- Holds the upright M12 screw that raises and lowers a sound source under a towed platform.
- Welded to the rear face of a level 316 beam, 31.75 mm high.
- The screw's axis is 46.5 mm behind that face.
- The screw turns in two flanged plain bushes, one from above and one from below: 14 mm outside, reaching 8 mm in, flange 20 mm.
- A locking nut bears on each flange.
- Load along the screw: 280 N, up or down. It is turned by hand.
- Splashed and dipped in sea water.
- Five a year.

The screw needs two bearings in line, one above the other, on a short arm. A piece of square tube gives both: its top and bottom walls are the two seats, already parallel and 31.75 mm apart. I take the same 31.75 × 1.6 mm 316 tube as the beam, so the saw-cut end needs no shaping for welding. Its side walls meet the beam's flat face. Its top and bottom walls lie over the beam's 3 mm corner radii, with a gap of 0.35 mm at their inside and 3 mm at their outside, which the weld must fill.

One 14 mm hole is drilled and reamed through both walls in a single pass, 46.5 mm from the welded end. That keeps the bushes in line without any later fitting.

Strength is no issue: 280 N × 46.5 mm = 13 N m at the weld, about 7 MPa.

The length is 70 mm. The bushes end 53.5 mm from the beam, so a 13 mm deep end plug still fits behind them.

The part in OpenSCAD (millimetres):

```openscad
/* Jack bracket. Z = 0 is the welded end and Z runs rearward from the beam; the upright screw lies along Y.

BEAM_Y, SOURCE_Y and JACK_Y are places along the platform, counted rearward, and not along this part's Y.
*/

$fn = 96;

SQ = 31.75;
SQ_R = 3;
TUBE_WALL = 1.6;
BEAM_Y = -25;
CLAMP_DEEP = 21.5;
SOURCE_Y = BEAM_Y + SQ / 2 + CLAMP_DEEP;
JACK_OFFSET = 25;
BRACKET_L = 70;
JACK_BUSH_D = 14;

JACK_Y = SOURCE_Y + JACK_OFFSET;
BRACKET_HOLE = JACK_Y - BEAM_Y - SQ / 2;

module cross_hole(z, d, across = 80) {
    translate([0, 0, z])
        rotate([90, 0, 0])
            cylinder(d = d, h = across, center = true);
}

module square_section(inset = 0) {
    offset(r = SQ_R - inset)
        square(SQ - 2 * SQ_R, center = true);
}

module square_tube(length) {
    linear_extrude(length)
        difference() {
            square_section();
            square_section(TUBE_WALL);
        }
}

difference() {
    square_tube(BRACKET_L);
    cross_hole(BRACKET_HOLE, JACK_BUSH_D);
}
```
